A sextant's arm slides along a stainless scale on two of these, and its index mirror lies on two more, so 1,200 are needed a year. Each sits in a flat-bottomed hole in brass, 4 mm across and 1.6 mm deep, and must hold its neighbour 0.4 mm away from the brass. On the scale it runs along a plain margin 5 mm wide, beside engraved marks that it must not touch. A knock on the arm's end can put 62 N on a single one. It should slide without scratching, and stay in place through salt spray and wiping.

The pad has to slide dry on steel and leave no mark on it, so I turn it from acetal rod and part it off.

The body is 4.09 mm across for the 4 mm hole. That 0.09 mm of squeeze holds it without glue, which grips acetal poorly. A 0.3 mm chamfer at the bottom starts it into the hole.

Above the brass the pad is a low cone, 0.4 mm high, that ends in a flat 2.5 mm across. Centred on the 5 mm margin, the flat keeps 1.25 mm from the marks. It is still large enough for the knock: 62 N on 4.9 mm² is 13 MPa, about a fifth of what acetal bears before it yields.

The part in FreeCAD (millimetres):

```python
"""Rest pad."""

import FreeCAD as App
import Part
from FreeCAD import Vector

REST_D, REST_TIGHT, REST_FACE, REST_SEAT, REST_OUT = 4, 0.09, 2.5, 1.6, 0.4  # acetal pads under the arm's foot and the index mirror
BREAK = 0.3  # broken edges


def turned(*outline):
    """A turned piece from the (diameter, z) corners of its half section."""
    points = [Vector(d / 2, 0, z) for d, z in outline]
    section = Part.Face(Part.makePolygon(points + points[:1]))
    return section.revolve(Vector(0, 0, 0), Vector(0, 0, 1), 360)


REST = [(REST_FACE, REST_OUT), (REST_D + REST_TIGHT, 0), (REST_D + REST_TIGHT, BREAK - REST_SEAT), (REST_D + REST_TIGHT - 2 * BREAK, -REST_SEAT)]

result = turned((0, REST_OUT), *REST, (0, -REST_SEAT))
Part.show(result)
```
